- Holds two geared motors side by side in a narrow robot body and keeps their bevel pinions in mesh.
- Datum: midway between the motor axes, on the motors' front faces; x across, y toward the pinions, z up.
- Motor axes at x = ±11.25, z = 0. Each motor has a 14 mm pilot 2 long and three M2 threads on an 18 mm circle, one of them straight outboard.
- Each pinion's 12 mm hub runs in a bush 14 mm outside and 6 long. The back of the pinion's teeth is at y = 14.4.
- Peak torque 3.4 N m a motor; tooth force about 470 N.
- The body offers a pad at z = -12 with 3 mm dowels at x = ±14, y = 6, standing 3.3 high, and an M5 thread between them.
- Gears run beside it beyond x = ±23.
- A circuit board rests at z = 16.5, held at x = ±16, y = 7.5 by M3 screws; its tracks must not touch metal.
- 120 a year, in dry gas.

Bevel gears run well only if motor and pinion share one axis, so a single 14 mm bore through the plate takes the motor's pilot at one end and the pinion's bush at the other. The bush carries the 470 N tooth force right behind the teeth.

I mill the plate from 6061-T6: stiff, light and a good path for motor heat. It is 12 mm thick, which holds the pilot and the bush and leaves 2.4 mm to the pinion. Its 44.8 mm width clears the gears by 0.6 mm a side.

One M5 screw sits between the bores, its head seated 9 mm below the top so that the board lies flat. The wall between screw hole and bore is 1.5 mm. A round hole and a slot fit the two dowels, so their spacing can't jam the plate.

Two 7 mm bosses, 1 mm high, carry the board's edge and keep its tracks off the aluminium.

The part in FreeCAD (millimetres):

```python
"""Motor plate. Carries both drive motors, the bushes of their pinions and the drive board.

The solid's origin lies at the middle of its thickness, 6 mm from the motors' front faces toward the pinions.
The y values among the constants count from the robot body's middle, 35 mm behind those faces.
"""

import math

import FreeCAD as App
import Part
from FreeCAD import Vector

AXLE_Y = 68
PITCH = {1.6: 0.35, 2: 0.4, 2.5: 0.45, 3: 0.5, 4: 0.7, 5: 0.8, 6: 1, 8: 1.25}
CLEAR = {1.6: 2, 2: 2.4, 3: 3.4, 4: 4.5, 5: 5.5}
CAP_HEAD = {1.6: (3, 1.5), 2: (3.8, 1.5), 3: (5.5, 2.5), 4: (7, 3), 5: (8.5, 4), 8: (13, 6)}  # ISO 4762: head, key
EDGE = 0.4  # lead-in of seats
BOARD_SEAT = 16.5
BOARD_BOSS = (7, 1)
PAD_TOP = -12
MOTOR_X = 11.25
MOTOR_FACE = 35
MOTOR_PILOT = 14
MOTOR_CIRCLE = 18
PLATE_T, PLATE_HALF, PLATE_SCREW_SEAT, MOTOR_SCREW_CLEAR = 12, 22.4, 6.5, 2.2
PLATE_Y = MOTOR_FACE + PLATE_T / 2
PLATE_DOWELS = [(s * 14, PLATE_Y) for s in (1, -1)]
DRIVE_BOARD_SCREWS = [(0, -AXLE_Y), (16, 42.5), (-16, 42.5)]
Y = Vector(0, 1, 0)
Z = Vector(0, 0, 1)


def polar(r, angle):
    return r * math.cos(math.radians(angle)), r * math.sin(math.radians(angle))


def circle_of(d, count):
    return [polar(d / 2, 360 * k / count) for k in range(count)]


def holes(points, way, d, depth):
    return [Part.makeCylinder(d / 2, depth, Vector(*p), way) for p in points]


def tapped(points, way, d, grip):
    """Blind threads for screws that go in by grip: 1.5 pitches of spare thread, and as much of drilled hole beyond."""
    spare = round(1.5 * PITCH[d] + 0.06, 1)
    return holes(points, way, d, grip + spare) + holes(points, way, d - PITCH[d], grip + 2 * spare)


def counterbored(points, way, d, depth, seat, wide=0.5):
    head = round(2 * (CAP_HEAD[d][0] + wide)) / 2
    return holes(points, way, CLEAR[d], depth) + holes(points, way, head, seat)


def seats(points, way, d, depth):
    """Through bores with a lead-in at both ends."""
    tools = holes(points, way, d, depth)
    for p in points:
        start = Vector(*p)
        tools.append(Part.makeCone(d / 2 + EDGE, d / 2, EDGE, start, way))
        tools.append(Part.makeCone(d / 2 + EDGE, d / 2, EDGE, start + way * depth, -way))
    return tools


def board_bosses(points):
    """They keep a board's tracks off the metal."""
    return holes([(x, y, BOARD_SEAT - BOARD_BOSS[1]) for x, y in points], Z, *BOARD_BOSS)


def dowel_seats(hole, other, d, depth):
    """In a face that looks down: a hole for one dowel, and for the other a slot along x that points at it."""
    x, y, z = other
    r, half = d / 2, 0.6 / 2
    a, b = Vector(x - half, y - r, z), Vector(x + half, y - r, z)
    c, e = Vector(x + half, y + r, z), Vector(x - half, y + r, z)
    slot = Part.Wire([
        Part.LineSegment(a, b).toShape(),
        Part.Arc(b, Vector(x + half + r, y, z), c).toShape(),
        Part.LineSegment(c, e).toShape(),
        Part.Arc(e, Vector(x - half - r, y, z), a).toShape(),
    ])
    return holes([hole], Z, d, depth) + [Part.Face(slot).extrude(Z * (depth - 0.3))]


def motor_screws(s, y):
    return [(s * (MOTOR_X + u), y, v) for u, v in circle_of(MOTOR_CIRCLE, 3)]


plate = Part.makeBox(2 * PLATE_HALF, PLATE_T, BOARD_SEAT - BOARD_BOSS[1] - PAD_TOP,
                     Vector(-PLATE_HALF, -PLATE_T / 2, PAD_TOP))
plate = plate.multiFuse(board_bosses([(x, y - PLATE_Y) for x, y in DRIVE_BOARD_SCREWS[1:]])).removeSplitter()

tools = []
for s in (1, -1):
    tools += seats([(s * MOTOR_X, -PLATE_T / 2, 0)], Y, MOTOR_PILOT, PLATE_T)
    tools += holes(motor_screws(s, -PLATE_T / 2), Y, MOTOR_SCREW_CLEAR, PLATE_T)
tools += counterbored([(0, 0, BOARD_SEAT)], -Z, 5, BOARD_SEAT - PAD_TOP, BOARD_SEAT - PLATE_SCREW_SEAT)
tools += tapped([(x, y - PLATE_Y, BOARD_SEAT) for x, y in DRIVE_BOARD_SCREWS[1:]], -Z, 3, 4.4)
tools += dowel_seats(*[(x, 0, PAD_TOP) for x, _ in PLATE_DOWELS], 3, 4)
for tool in tools:
    plate = plate.cut(tool)

result = plate.removeSplitter()
Part.show(result)
```
